A cam lock on a small cabinet needs a part that ends the key's turn at 0 and at 90 degrees, within 5 degrees. It turns with the lock's plug, and all positions are taken from the plug's axis.

The plug ends in a 7 mm square drive with 0.8 mm corner radii, behind a shoulder 12.5 mm across. With the key at 0, the drive's flats face the 0, 90, 180 and 270 degree directions. Between this shoulder and the locking arm behind it there is 1.0 mm, and the part is clamped there. The lock's fixed housing has a lug that reaches 0.8 mm into the same gap. It fills radii 7 to 9 mm and is 30 degrees wide, centred on the 90 degree direction.

A user may force the key with 1 N m at either end. 4,000 a year, indoors, unpainted.

A flat washer with a notch in its rim is enough. The notch spans 120 degrees, from -15 to 105; less the lug's 30 degrees, that leaves a turn of 90. Its two ends are the stops.

The square hole is 7.2 mm, so the washer slips onto the drive. The 0.2 mm of play adds about 2 degrees at each end, inside the 5 allowed.

The rim is 18 mm across and the notch's floor 13 mm. The rim therefore meets the lug over its full 2 mm height, and the floor clears it by 0.5 mm. Between the floor and the hole's corners 1.4 mm of metal remains.

At 1 N m the lug presses with 1 / 0.008 = 125 N on 2 x 0.8 mm, about 78 MPa, which DC01 carries. The sheet is 1 mm, to fill the gap. The washer is laser cut, tumbled and zinc plated.

The part in CadQuery (millimetres):

```python
"""Stop washer. The ends of its notch meet the housing's lug a quarter turn apart."""

import math

import cadquery as cq

T = 1
DRIVE = 7
DRIVE_PLAY = 0.2
TURN, LUG_ANGLE, STOP_D, STOP_ROOT_D = 90, 30, 18, 13


def stop_sector(root_d, start, end):
    """Part of the stop washer's rim between two angles."""
    angles = [math.radians(a) for a in (start, (start + end) / 2, end)]
    points = [(STOP_D * math.cos(a), STOP_D * math.sin(a)) for a in angles]
    root = cq.Workplane("XY").circle(root_d / 2).extrude(T)
    return cq.Workplane("XY").polyline([(0, 0), *points]).close().extrude(T).cut(root)


washer = (
    cq.Workplane("XY")
    .circle(STOP_D / 2)
    .rect(DRIVE + DRIVE_PLAY, DRIVE + DRIVE_PLAY)
    .extrude(T)
    .cut(stop_sector(STOP_ROOT_D, -LUG_ANGLE / 2, TURN + LUG_ANGLE / 2))
)

result = washer
```
